- Seals the joint between a robot vacuum's removable dust bin and the chute through which a dock sucks it empty.
- The chute's mouth is 29 mm wide and 22.4 mm high. It has no bottom edge: the robot's flat floor closes it there.
- A flange round the mouth, 4 mm wide at the sides and top, carries the seal.
- The bin's wall stands 2.9 mm from the flange and parallel to it.
- The bin slides down past the seal each time it is put back; its lower edge has a 2 mm chamfer.
- A flap in the bin's wall, 27 mm wide, swings out into the mouth and must not catch.
- Dust and hair; 200,000 a year.

The bin rubs along this joint, so the seal has to give easily and spring back. Foam 4 mm thick, pressed to 2.9 mm, loses about a quarter of its thickness. That takes up the scatter of two mouldings without much drag, and the bin's chamfer pushes it aside on the way down.

A closed frame would put a strip of foam across the floor of the mouth, where dust would gather. I cut an arch instead. Its two legs stand on the floor, and the floor itself closes the fourth side.

The band is 4 mm wide, as the flange is, and leaves the full 29 mm open, 1 mm more than the flap on each side. Die cutting from sheet gives the shape in one stroke, with corners rounded to 0.5 mm.

The model, in OpenSCAD:

```openscad
// Chute seal.

$fn = 96;

THIN = 1.6;
THICK_FOAM = 4;
FLOOR = 31;
SEAL_W = 4;
TRAP_Y = [19, 43];
CHUTE_PLAY = 2.5;
CHUTE_TOP = 55;

// The polygon with all its corners, outer and inner, rounded to r.
module outline(corners, r) {
    offset(r = r)
        offset(r = -2 * r)
            offset(delta = r)
                polygon(corners);
}

// An arch round the chute's mouth, standing on the floor.
function chute_seal_corners() =
    let (
        y0 = TRAP_Y[0] - CHUTE_PLAY,
        y1 = TRAP_Y[1] + CHUTE_PLAY,
        top = CHUTE_TOP - THIN
    )
    [
        [y0, FLOOR],
        [y0, top],
        [y1, top],
        [y1, FLOOR],
        [y1 + SEAL_W, FLOOR],
        [y1 + SEAL_W, top + SEAL_W],
        [y0 - SEAL_W, top + SEAL_W],
        [y0 - SEAL_W, FLOOR]
    ];

thickness = THICK_FOAM;

linear_extrude(height = thickness)
    outline(chute_seal_corners(), 0.5);
```
